- Design the outer skin over the top and both sides of a laboratory oven's case.
- It goes over a frame 807 mm wide, 655.5 mm high and 605 mm deep. The frame offers 20 mm joining flanges along the top and sides of its front and back walls, and a rim 40 mm high along the foot of each side.
- An electrical bay lies behind the left side. Fitters reach it from there with hand tools.
- Positions in the bay, from the front face and the lower edge: a relay plate 300 mm deep and 280 mm high, middle at 320 and 245 mm, fitted flat from the left; two tube unions at 120 and 468 mm, and at 270 and 410 mm.
- A removable cover of about 3 kg closes this access, with four 4.2 mm tapping screws.
- A worktop lies 780 mm above the lower edge. Nothing rests on the skin, and vacuum does not load it.
- Liquids may be spilt on the top.
- Needed: 1,000 a year, with no large forming dies.

A single U over the frame needs only two bends and leaves no seam in the top for a spill to enter. It is 810 mm wide, 657 mm high and 605 mm deep, folded from a laser-cut blank about 2.1 m long. With only its own weight and a light cover to carry, it is 1.5 mm DC01 steel, bent to a 1.5 mm inside radius.

The left side has an opening 440 mm wide and 460 mm high, with R10 corners. It passes the relay plate flat and shows both tube unions. The union nearest the front is 37.5 mm inside the opening's edge, which leaves room for a spanner.

Strips of 82.5 mm remain in front of and behind the opening, and 98.5 mm above and below. They keep the side in one piece and cover the frame's 20 mm flanges.

Four 3.3 mm pilot holes, 10 mm outside the upright edges, take the cover's screws. The skin is powder-coated after welding.

The model, in CadQuery:

```python
"""Wrapper. The origin is the middle of the top's outer face: the front is y = -302.5, the lower edge z = -657, the left side x = -405."""

import cadquery as cq

W, H = 810, 657
CASE_Y, BACK_Y = 60, 665  # front and back of the case, measured from the face of the oven's door; only the depth between them is used here
SKIN = 1.5
HATCH = (440, 460)
PILOT = 3.3
SIDE_SCREWS = [(u * (HATCH[0] / 2 + 10), v * (HATCH[1] / 2 - 10)) for u in (-1, 1) for v in (-1, 1)]


def channel(length, w, depth, t, r):
    """A sheet under z = 0, with two flanges along x folded down."""
    outer = (
        cq.Workplane("XY", origin=(0, 0, -depth))
        .box(length, w, depth, centered=(True, True, False))
        .edges("|X and >Z")
        .fillet(r + t)
    )
    inner = (
        cq.Workplane("XY", origin=(0, 0, -depth))
        .box(length, w - 2 * t, depth - t, centered=(True, True, False))
        .edges("|X and >Z")
        .fillet(r)
    )
    return outer.cut(inner)


left = cq.Workplane("YZ", origin=(-W / 2, 0, -H / 2))
hatch = left.rect(*HATCH).extrude(2 * SKIN).edges("|X").fillet(10)
screws = left.pushPoints(SIDE_SCREWS).circle(PILOT / 2).extrude(2 * SKIN)

wrapper = (
    channel(BACK_Y - CASE_Y, W, H, SKIN, SKIN)
    .rotate((0, 0, 0), (0, 0, 1), 90)
    .cut(hatch)
    .cut(screws)
)

result = wrapper
```
